One long side of a multicopter's cargo box needs closing so that the crew can still see the lashings inside. Measure from the middle of the 582 mm side and from the box's underside. The panel lies against the inner faces of two aluminium corner posts, which have M5 holes at ±271 mm, at heights of 50, 158, 266 and 374 mm. The end walls' inner faces are at ±285 mm. A floor rail reaches up to 30 mm, and the pins that hang the box cross the posts at 408 mm with a radius of 4 mm. The cargo is lashed to the floor, so the panel only shields it from propeller wash. It is used outdoors at 0 to 35 °C; ten a year.

Seeing in and surviving knocks from steel cargo point to polycarbonate. A 3 mm clear sheet, routed to outline and drilled, needs no tooling.

The panel is 568 × 362 mm. That leaves 1 mm to each end wall and 1 mm above the rail, and the top edge at 393 mm stays 11 mm below the hanging pins. The corners are rounded 3 mm, so they don't start cracks or cut hands.

Plastic and aluminium grow differently. Over the 542 mm between the screw rows, 20 °C makes a difference of about 0.5 mm. The holes are therefore 6.5 mm for M5 screws, with 0.75 mm of room all round, and the sheet can move without pulling on its fasteners.

The part in CadQuery (millimetres):

```python
"""Long wall."""

import cadquery as cq

BOX_L = 582
ANGLE_W, ANGLE_T = 30, 3
WALL_T, WALL_H, WALL_PLAY = 3, 362, 1
WALL_HOLE = 6.5  # M5, with room for the pane to expand
BOX_SCREW_IN = 20
WALL_SCREW_Z = (50, 158, 266, 374)
side = BOX_L

result = (
    cq.Workplane("XY")
    .box(side - 2 * (ANGLE_T + WALL_T + WALL_PLAY), WALL_H, WALL_T, centered=(True, False, False))
    .translate((0, ANGLE_W + WALL_PLAY, 0))
    .edges("|Z")
    .fillet(3)
    .faces(">Z")
    .workplane(origin=(0, 0, WALL_T))
    .pushPoints([(end * (side / 2 - BOX_SCREW_IN), z) for end in (-1, 1) for z in WALL_SCREW_Z])
    .hole(WALL_HOLE)
)
```
